A sprung drive wheel hangs from this part, which bolts flat under a 50 mm wide vehicle rail by two M10 bolts 180 mm apart; 300 are needed a year. Measured from its centre, two vertical 20 mm guide rods stand at x = ±70 mm, each with a tapped M10 end, flats 17 mm apart over the last 5 mm and a low-head screw (head 16 × 6 mm) from above, and their pitch must be free to shift by 0.2 mm before tightening. Round each rod a spring of 29 mm outside and 22 mm inside diameter pushes up with as much as 460 N and must not rub on the rod, two M6 studs 8 mm long screw in from below at x = ±33.5, y = −6 mm, and each rod brings up to 45 N m of bending.

The rail needs a flat top, so everything that holds the rods has to sink into the bar. I mill it from 6061-T6 flat bar in two set-ups: 200 × 54 × 15 mm.

The thickness follows from the stack at each rod. A 7.5 mm pocket hides the 6 mm screw head, a 3.5 mm socket takes the rod's end, and 4 mm remains between them for the screw to clamp.

The socket is 17.05 mm across the flats, so the rod cannot turn while its screw is tightened. It is 21 mm long in x, which leaves the rod 0.5 mm each way to find its pitch.

A recess 29.4 mm wide and 1 mm deep centres each spring, about 1 mm clear of the rod. The chassis holes are threaded right through, so no nuts are needed beside the springs. The stud holes are blind, with 9.5 mm of thread for the 8 mm studs.

The part in CadQuery (millimetres):

```python
"""Top bar."""

import cadquery as cq

LEAD = 0.5  # lead-in chamfer
EDGE = 0.3  # chamfer round the mouth of each rod socket
PITCH = {2.5: 0.45, 3: 0.5, 4: 0.7, 5: 0.8, 6: 1, 10: 1.5}
TAP_DRILL = {2.5: 2.05, 3: 2.5, 4: 3.3, 5: 4.2, 6: 5, 10: 8.5}
CLEARANCE = {2.5: 2.7, 3: 3.4, 4: 4.5, 5: 5.5, 6: 6.6, 10: 11}
END_SCREW = 10
ROD_SPAN, ROD_D = 140, 20
BAR_L = 200
BAR_W = 54
BAR_T = 15
BAR_CORNER = 5
CHASSIS_SPAN, CHASSIS_THREAD = 180, 10
HEAD_POCKET_D, HEAD_POCKET = 21, 7.5
ROD_FLATS = 17
ROD_SOCKET, SOCKET_L, SOCKET_W, SOCKET_R = 3.5, ROD_D + 1, ROD_FLATS + 0.05, 4
SPRING_D = 29
RECESS_D, RECESS = SPRING_D + 0.4, 1  # holds the spring clear of its rod
POST_SPAN = 67
POST_Y = -6
POST_SCREW = 6
STUD_THREAD = 9.5
RODS = [(side * ROD_SPAN / 2, 0) for side in (-1, 1)]
CHASSIS_HOLES = [(side * CHASSIS_SPAN / 2, 0) for side in (-1, 1)]
POSTS = [(side * POST_SPAN / 2, POST_Y) for side in (-1, 1)]


def drill_depth(thread, depth):
    return depth + 3 * PITCH[thread]


sockets = cq.Sketch().push(RODS).rect(SOCKET_L, SOCKET_W).reset().vertices().fillet(SOCKET_R)
socket_mouths = cq.selectors.BoxSelector(
    (-(ROD_SPAN + SOCKET_L + 1) / 2, -(SOCKET_W + 1) / 2, RECESS - 0.1),
    ((ROD_SPAN + SOCKET_L + 1) / 2, (SOCKET_W + 1) / 2, RECESS + 0.1),
    boundingbox=True,
)

bar = (
    cq.Workplane("XY")
    .rect(BAR_L, BAR_W)
    .extrude(BAR_T)
    .edges("|Z")
    .chamfer(BAR_CORNER)
    .faces("<Z or >Z")
    .edges()
    .chamfer(LEAD)
)

# spring recesses and rod sockets, from below
bar = bar.cut(cq.Workplane("XY").pushPoints(RODS).circle(RECESS_D / 2).extrude(RECESS))
bar = bar.cut(cq.Workplane("XY").placeSketch(sockets).extrude(ROD_SOCKET))
bar = bar.edges(socket_mouths).chamfer(EDGE)

# chassis holes and screw head pockets, from the top
bar = (
    bar.copyWorkplane(cq.Workplane("XY", origin=(0, 0, BAR_T)))
    .pushPoints(CHASSIS_HOLES)
    .hole(CHASSIS_THREAD)
    .pushPoints(RODS)
    .cboreHole(CLEARANCE[END_SCREW], HEAD_POCKET_D, HEAD_POCKET)
    .faces(">Z")
    .edges("%CIRCLE")
    .chamfer(LEAD)
)

# blind threads for the posts, each with its core hole, from below
posts = cq.Workplane("XY").pushPoints(POSTS)
bar = bar.cut(posts.circle(POST_SCREW / 2).extrude(STUD_THREAD))
bar = bar.cut(
    posts.circle(TAP_DRILL[POST_SCREW] / 2).extrude(drill_depth(POST_SCREW, STUD_THREAD), combine=False)
)

result = bar
```
